Two of these, facing each other across a row of 3 mm copper blades in oil, join neighbouring blades and share 63 A. With radii from the switch's axis, a 6 mm pin at 92 mm pulls each toward the blades with 36 N; the blades lie 8° either side of its centre line with tongues outward from 101 mm, and a carrier's web, standing 1.75 mm proud of the blades' faces, supports it inside a channel 24.6 mm wide between 68 and 97.5 mm. It must slide onto the next blade 16° on without catching, follow blades that are not quite level, and stay inside the rivet heads at 110.9 mm on one side of the blades and the rim that carries them, at 109.8 mm, on the other; the yearly need is 30,000.

A plate that rests on three points always touches both blades, even if they are not level. So this one stands on a dimple at 77.5 mm radius and on a curved bead at 103.5 mm. The pin lies between. The blades meet the bead 8° off the centre line, 102.5 mm out along it, so the bead gets 36 x 14.5 / 25 = 21 N, or 10 N a blade.

It is blanked and pressed from 2 mm copper, then silver-plated. The bead is 3 mm deep and the dimple 1.25 mm, which makes up the 1.75 mm step. The bead's crest spans 20°, so it passes each blade's middle by 2°, and its rounded, sloping ends climb the next blade.

The tail is 24 mm wide and guided by the channel. The head widens to 47 mm to hold the bead's ends and stops at 108.5 mm, 2.4 mm short of the rivets and 1.3 mm short of the rim. Beside the tail about 20 mm² remains, or 1.6 A/mm².

CAD program (build123d, mm):

```python
"""Bridge plate."""

from math import radians, tan
from build123d import *

DRAFT = 1
ARM_R = 97.5
PLATE_T, PLATE_W, PLATE_R, SHEET_W = 2, 47, 108.5, 70
TAIL_W = 24
TAIL_R = 71.5
BEAD_R, BEAD_W, BEAD_DEEP, BEAD_ANGLE, BEAD_RADIUS = 103.5, 10, 3, 20, 2
DIMPLE_R, DIMPLE_BALL, DIMPLE_DEEP = 77.5, 3.5, 1.25  # the plates rock on it and follow blades 1.5 off the carrier's plane
PIN_R = 92
PIN_HOLE = 6.3


def outline(corners):
    """A face through corners (x, y), or (x, y, radius) where they are rounded."""
    with BuildSketch() as face:
        Polygon(*[corner[:2] for corner in corners], align=None)
        for x, y, radius in [corner for corner in corners if len(corner) == 3]:
            fillet(face.vertices().sort_by_distance((x, y, 0))[0], radius)
    return face.sketch


def both_sides(half):
    """Corners on the +y side, with their mirror images."""
    return [(x, -y, *radius) for x, y, *radius in half] + half[::-1]


def hanging(sketch, top, bottom, taper=DRAFT):
    """A sketch extruded from top down to bottom, with draft."""
    with BuildPart() as prism:
        extrude(sketch, amount=top - bottom, taper=taper)
        mirror(about=Plane.XY.offset(top / 2), mode=Mode.REPLACE)
    return prism.part


def make_embossed_sheet():
    """A bridge plate before it is trimmed, about its pin. It stands on its dimple, and with its bead on two blades."""
    with BuildLine():
        crest = CenterArc((-PIN_R, 0), BEAD_R, -BEAD_ANGLE / 2, BEAD_ANGLE)
    dimple = Pos(DIMPLE_R - PIN_R, 0, DIMPLE_BALL + PLATE_T - DIMPLE_DEEP) * Rot(0, 90, 90)
    tight, wide = BEAD_RADIUS, BEAD_RADIUS + PLATE_T
    with BuildPart() as sheet:
        with Locations(dimple):
            Sphere(DIMPLE_BALL + PLATE_T)
        split(bisect_by=Plane.XY, keep=Keep.BOTTOM)
        Box(SHEET_W, SHEET_W, PLATE_T, align=(Align.CENTER, Align.CENTER, Align.MIN))
        with Locations(dimple):
            Sphere(DIMPLE_BALL, mode=Mode.SUBTRACT)
        for z, width, crest_r, root_r, mode in ((0, BEAD_W, wide, tight, Mode.ADD),
                                                (PLATE_T, BEAD_W - 2 * PLATE_T * tan(radians(45 / 2)), tight, wide, Mode.SUBTRACT)):
            with BuildSketch(mode=Mode.PRIVATE) as bead:  # its round ends lead onto the next blade
                SlotArc(crest, width)
            add(hanging(bead.sketch, z, z - BEAD_DEEP, 45), mode=mode)
            for level, radius in ((z - BEAD_DEEP, crest_r), (z, root_r)):
                rim = sheet.edges().filter_by(GeomType.CIRCLE).filter_by_position(Axis.X, 0, SHEET_W)
                fillet(rim.filter_by_position(Axis.Z, level - 0.01, level + 0.01), radius)
    return sheet.part


def plate_outline():
    ear_x = ARM_R + 0.5 - PIN_R
    with BuildSketch() as face:
        add(outline(both_sides([(TAIL_R - PIN_R, TAIL_W / 2, 2), (ear_x, TAIL_W / 2, 1), (ear_x, PLATE_W / 2, 3.5), (PLATE_W, PLATE_W / 2)])))
        with Locations((-PIN_R, 0)):
            Circle(PLATE_R, mode=Mode.INTERSECT)
        fillet([face.vertices().group_by(Axis.Y)[side].sort_by(Axis.X)[-1] for side in (0, -1)], 3)
    return face.sketch


with BuildPart() as plate:
    add(make_embossed_sheet())
    extrude(plate_outline(), amount=2 * BEAD_DEEP, both=True, mode=Mode.INTERSECT)
    Hole(PIN_HOLE / 2)

result = plate.part
```
